Two parallel legs on each side of a drone's landing gear are tied together by a short level rail. This joint connects one end of the rail to one leg.

The datum is the point where the two axes cross at 90°. The leg is an 18 mm tube that passes straight through, with a 4.1 mm hole across it at the datum. The rail is a 12 mm tube with a 1.5 mm wall. It ends 12 mm from the leg's axis and has a 4 mm hole across it, 19 mm from that axis. Both holes run square to leg and rail. The joint is slid along the leg during assembly.

It carries little in flight. On a hard landing each leg is pushed up with as much as 408 N, and the joint stops the legs from racking. Mud, sun, pesticide and rinse water. 1,600 a year.

A joint between round tubes, light and in some number, is a natural moulding. Glass-filled nylon, PA6-GF30, is stiff and does not corrode against the aluminium tubes.

The run is 30 mm long and 23 mm across, which leaves a wall of 2.45 mm round the leg. The branch is 18 mm across, with 2.95 mm round the rail. The similar walls help it cool evenly. Both bores have 0.1 mm of play, so the joint slides on, and their mouths are chamfered.

The branch reaches 26 mm from the leg's axis. That gives the rail 14 mm of seat and puts the pin hole in its middle.

Where the fastener crosses the leg, two round pads make the joint exactly 24 mm wide. A sleeve nut of that length tightens on itself and cannot crush the hollow leg. This 4.1 mm hole is drilled in a jig after moulding.

CAD program (CadQuery, mm):

```python
"""Rail tee."""

import cadquery as cq

LEAD_IN = 0.5
LEG_D = 18
RAIL_D = 12
TEE_D, TEE_FLOOR, TEE_PAD_D, TEE_PAD = 23, 12, 7, 12
RAIL_TEE, RAIL_BRANCH_D = (30, 26), 18
LEG_HOLE = 4.1
RAIL_PIN_D, RAIL_PIN_AT = 4, 19  # ISO 8750, from the leg's axis
LEG_PLAY = 0.1


def tee(run, branch, branch_d, branch_bore, pads, holes):
    """The run lies along y, the branch rises along z, the cross bolts pass along x."""
    leg_bore = cq.Workplane("XZ").circle((LEG_D + LEG_PLAY) / 2).extrude(run / 2, both=True)
    rail_bore = (
        cq.Workplane("XY")
        .workplane(offset=TEE_FLOOR)
        .circle(branch_bore / 2)
        .extrude(branch - TEE_FLOOR)
    )
    part = (
        cq.Workplane("XZ")
        .circle(TEE_D / 2)
        .extrude(run / 2, both=True)
        .union(cq.Workplane("XY").circle(branch_d / 2).extrude(branch))
        .union(
            cq.Workplane("YZ")
            .pushPoints([(0, z) for z in pads])
            .circle(TEE_PAD_D / 2)
            .extrude(TEE_PAD, both=True)
        )
        .cut(leg_bore)
        .cut(rail_bore)
    )
    for mouths in ("<Y or >Y", ">Z"):
        part = part.faces(mouths).edges(cq.selectors.RadiusNthSelector(0)).chamfer(LEAD_IN)
    for z, d in holes:
        part = part.cut(cq.Workplane("YZ").moveTo(0, z).circle(d / 2).extrude(run, both=True))
    return part


def rail_tee_moulding():
    return tee(*RAIL_TEE, RAIL_BRANCH_D, RAIL_D + LEG_PLAY, (0,), [(RAIL_PIN_AT, RAIL_PIN_D)])


result = rail_tee_moulding().cut(
    cq.Workplane("YZ").circle(LEG_HOLE / 2).extrude(TEE_D, both=True)
)
```
